Wheelchair wheels must not run off the side of a pull-out ramp, and this edge piece stops them. Measure heights from the deck's underside and lengths from the ramp's hinge axis. The aluminium deck is 14 mm thick and ends at 1,130 mm; a sloping plate carries on down to the road at 1,200 mm. A 19 mm hinge tube, its axis 10 mm up, sticks out 7.5 mm past the deck's side. Outside this piece, and carried by it, lies a 40 x 20 mm guide tube from 20 to 1,110 mm, between 6 and 26 mm up. Two such ramps are stowed one above the other at a pitch of 35 mm. Wheels may push sideways with 500 N. The ramp is used in rain; 800 pieces a year.

Height is what keeps a wheel on, and the stowed stack allows less than 35 mm. I make the kerb 32 mm high, which leaves 3 mm to the ramp above and puts its top 18 mm over the deck. That is low, but the stack gives no more. A chair that turns toward the edge can climb it: the US rule for vehicle ramps, 49 CFR part 38, asks for 2 inches, 51 mm, and the kerb is 33 mm short. So I ask the ramp's designer for a hinged strip inside each kerb, of 5 mm 5052-H32, 52 mm wide and from 20 to 1,110 mm; no ramp may be used without it. Its hinge is riveted on, with the pin at the strip's inner lower edge, 3 mm over the deck. In use it stands upright against the kerb, 55 mm over the deck, and two spring clips on it snap over the kerb's top, so the kerb needs no holes. Folded flat, it takes 3 mm under it, its own 5 mm and 8 mm for the clips: 16 of the 21 mm over the stowed deck. On its free 37 mm, 500 N on a 50 mm length gives about 90 MPa, and the unwelded sheet yields at about 160 MPa. The strip is a piece of its own; the model below is the kerb that backs it.

The kerb is a flat strip of 5052 aluminium, 6 mm thick, welded to the deck on one side and the guide tube on the other. The tube backs it up to 26 mm, so along the tube only the top 6 mm stands free. There 500 N on a 50 mm length gives 3 N m and about 10 MPa. Just past the tube's end up to 18 mm stands free over the deck: 9 N m and about 30 MPa, under half of the 65 MPa at which 5052 softened by welding may yield. The hinged strip loads the kerb harder: held 3 mm over the deck and pushed 55 mm up, it presses on the kerb's top, 18 mm up, with 500 x 52 / 15, about 1,730 N, and its hinge must hold about 1,230 N. Along the tube that makes 10 N m and about 35 MPa. Past the tube's end it would make 31 N m and about 104 MPa, which bends the kerb, so the hinged strip ends at 1,110 mm. The last 90 mm have only the low kerb and stay short of the rule. With the ramp sloping at about 10 degrees, the deck there is 30 mm or less over the road; the lead engineer must decide whether that will do.

The kerb starts 16 mm from the hinge axis, clear of the hinge tube's 9.5 mm radius. From the guide tube's end at 1,110 mm the top slopes down to 8 mm at the tip, following the plate to the road. The whole outline is one laser cut, and the edges are brushed to a 0.3 mm break for hands.

The part in CadQuery (millimetres):

```python
"""Kerb. x runs from the hinge axis toward the road; z = 0 is at the hinge axis, 10 mm above the deck's underside."""

import cadquery as cq

EDGE_BREAK = 0.3  # on both faces of cut sheet that a hand meets; brushed after cutting
RAMP_REACH = 1200
PLANK_Z = (-10, 4)
KERB_T = 6
KERB_TOP = 22  # the stowed stack allows no more; the ramp's hinged strip leans on this edge
RUNNER_ENDS = (20, 1110)
LINK_EYE = 10

start, low = LINK_EYE + 6, PLANK_Z[0]

part = (
    cq.Workplane("XZ")
    .polyline([
        (start, low),
        (RAMP_REACH, low),
        (RAMP_REACH, low + 8),
        (RUNNER_ENDS[1], KERB_TOP),
        (start, KERB_TOP),
    ])
    .close()
    .extrude(KERB_T / 2, both=True)
)

for x, z, radius in [(RAMP_REACH, low + 8, 3), (RUNNER_ENDS[1], KERB_TOP, 40), (start, KERB_TOP, 8)]:
    part = part.edges(cq.selectors.NearestToPointSelector((x, 0, z))).fillet(radius)

result = part.faces("|Y").edges().chamfer(EDGE_BREAK)
```
